A drone's thin-walled fuselage needs a frame at each of two glued seams, to keep its section in shape. Datum: the centreline, and z = 0 at the wing's underside.
- Seat at both seams: an opening x ±79.8, z −100.8 to 52.8, corners R22.8, with a 2.5 mm shoulder behind it.
- At the front seam a battery tray slides through: 106 wide, with straps from z −89.2 to −0.8.
- The same seam carries two fuse holders, 66 × 22 mm, each with two M3 screws 56 apart, centred at x ±36, z 15. In an 11 g landing they load the frame with 7 N.
- Leads must pass both frames.
- Dry, indoors of the shell; bonded surfaces must take epoxy.
- 100 a year, preferably one part for both seams.

A flat frame with a 7 N load needs stiffness in its own plane and little else. I cut it by laser from 3 mm plywood, which bonds well.

The outline is 159 × 153 mm with R22.5 corners, so it drops into the seat with 0.3 mm all round. A 13 mm rim leaves the middle open for packs and leads.

The straps hang lower than the rim's inner edge at z −87.5. A notch 116 mm wide therefore goes down to z −90 and leaves 0.8 mm under them; 10.5 mm of rim remains below it.

A crossbar from z 4 to 26 carries the fuse holders. It is as high as they are, stands 4.8 mm above the straps, and also ties the two side walls together. Four 3.4 mm holes take the screws. The rear seam uses the same outline; its holes and notch stay empty, which costs nothing and saves a second part.

The model, in CadQuery:

```python
"""Bulkhead."""

import cadquery as cq

SIDES = (1, -1)  # right, left
PRINT_PLAY = 0.4  # play of a printed seat, on the diameter
CUT_PLAY = 0.3  # gap between the laser-cut outline and its seat, on each side
PLY = 3
POD_HALF = 83
POD_TOP, POD_BOTTOM, POD_R, WALL = 56, -104, 26, 1.5
FRAME_RIM = 13
TRAY_Z = -88
CROSSBAR_Z = (4, 26)
FUSE_X = 36
FUSE_HOLES = 56
RAIL_T = 2
RIB_HALF = 58
RIB_Z = TRAY_Z - RAIL_T
CLEAR = {2.2: 2.5, 2.5: 2.9, 2.9: 3.2, 3: 3.4, 4: 4.5, 5: 5.5}


def patch(width, z, radius):
    """A rounded plate of plywood, centred on x, over the span z."""
    return (
        cq.Workplane("XZ")
        .center(0, sum(z) / 2)
        .rect(width, z[1] - z[0])
        .extrude(PLY)
        .edges("|Y")
        .fillet(radius)
    )


def span(size, centre=0):
    return centre - size / 2, centre + size / 2


def pod_section(inset):
    return patch(2 * (POD_HALF - inset), (POD_BOTTOM + inset, POD_TOP - inset), POD_R - inset)


LIP_INSET = WALL + PRINT_PLAY / 2
FRAME_INSET = LIP_INSET + WALL + CUT_PLAY
FUSE_Z = sum(CROSSBAR_Z) / 2
FUSE_SCREWS = [(x, FUSE_Z) for side in SIDES for x in span(FUSE_HOLES, side * FUSE_X)]

crossbar = (
    cq.Workplane("XZ")
    .center(0, FUSE_Z)
    .rect(2 * POD_HALF - FRAME_RIM, CROSSBAR_Z[1] - CROSSBAR_Z[0])
    .extrude(PLY)
)
fuse_screws = cq.Workplane("XZ").pushPoints(FUSE_SCREWS).circle(CLEAR[3] / 2).extrude(PLY)

frame = (
    pod_section(FRAME_INSET)
    .cut(pod_section(FRAME_INSET + FRAME_RIM))
    .cut(patch(2 * RIB_HALF, (RIB_Z, TRAY_Z + PLY), 1.5))  # lets the battery tray through
    .union(crossbar)
    .cut(fuse_screws)
)

result = frame
```
